Six identical pin seats per machine, 72 a year, hold the ends of our hydraulic cylinders' pivot pins.

Measure from the cylinder's centre plane. The cylinder's eye is 74 mm wide and needs about 2 mm of side room. The pin is hardened, nominally 50 mm in diameter but turned to 49.92 mm so that it slides into a 50 mm bore, and doesn't turn in the seat. Four seats go in steel plates 20 mm thick whose middle lies 72 mm from the centre plane. The other two go in a 10 mm wall whose middle lies at 88 mm. The plates can be opened to suit.

At two of the six, the pin's head lies on the outer face. An 8 mm dowel stands 12 mm out of the head, 32.5 mm from the axis, and must keep the pin from turning.

The worst cylinder pushes with 333 kN, shared by two seats. Mud and shock loads are normal.

Each seat takes 333 / 2 = 166 kN. On a 20 mm plate alone the 50 mm pin would press with 166 MPa, more than I want under shock loads. A thick ring set through the plate spreads the load. It is turned from hollow S355 bar, which welds readily to the plate.

The ring is 56 mm long and starts 39 mm from the centre plane, which leaves 2 mm beside the eye. Less its 1 mm chamfers, it bears on 54 mm: 166,000 / (50 × 54) = 62 MPa. It ends at 95 mm, past the far face of both kinds of plate, so one length serves all six places.

The outside is 80 mm, for a wall of 15 mm. The dowel's hole, 8.2 mm wide and 14 mm deep, lies in the middle of that wall with 3.4 mm of steel on either side. Only the two seats under a pin's head need it. It is drilled after welding, so until then all six rings are alike and can't be mixed up.

Welding pulls the rings out of line, so the bores are finished together afterwards. The model shows the finished ring: its bore is first turned to 47 mm, which leaves 1.5 mm a side for this. Boring moves the axis, and the dowel has only 0.1 mm of play on each side, so its hole is drilled last, 32.5 mm from the new axis.

The model, in CadQuery:

```python
"""Long boss, as finished under a pin's head. Z runs along the pin, away from the cylinder: z = 0 is the face 39 mm from the cylinder's
centre plane, and the dowel's hole is in the outer face at z = 56."""

from math import radians, tan
import cadquery as cq

PIN_D = 50
DOWEL_OUT = 7.5
DOWEL_HOLE = (8.2, 14)
BOSS_D = 80
LONG_BOSS_L = 56


def drilled(part, d, depth, *places):
    """Blind holes down from each place, with the drill's point."""
    for place in places:
        drill = (
            cq.Workplane("XZ", origin=place)
            .polyline([(0, 0), (0, -depth - d / 2 / tan(radians(59))), (d / 2, -depth), (d / 2, 0)])
            .close()
            .revolve(360, (0, 0, 0), (0, 1, 0))
        )
        part = part.cut(drill)
    return part


def bush(d, bore, length, chamfer=1):
    return cq.Workplane("XY").circle(d / 2).circle(bore / 2).extrude(length).edges("%CIRCLE").chamfer(chamfer)


def dowel_at(d, z):
    return d / 2 + DOWEL_OUT, 0, z


d = BOSS_D
bore = PIN_D
length = LONG_BOSS_L

result = drilled(bush(d, bore, length), *DOWEL_HOLE, dowel_at(bore, length))
```
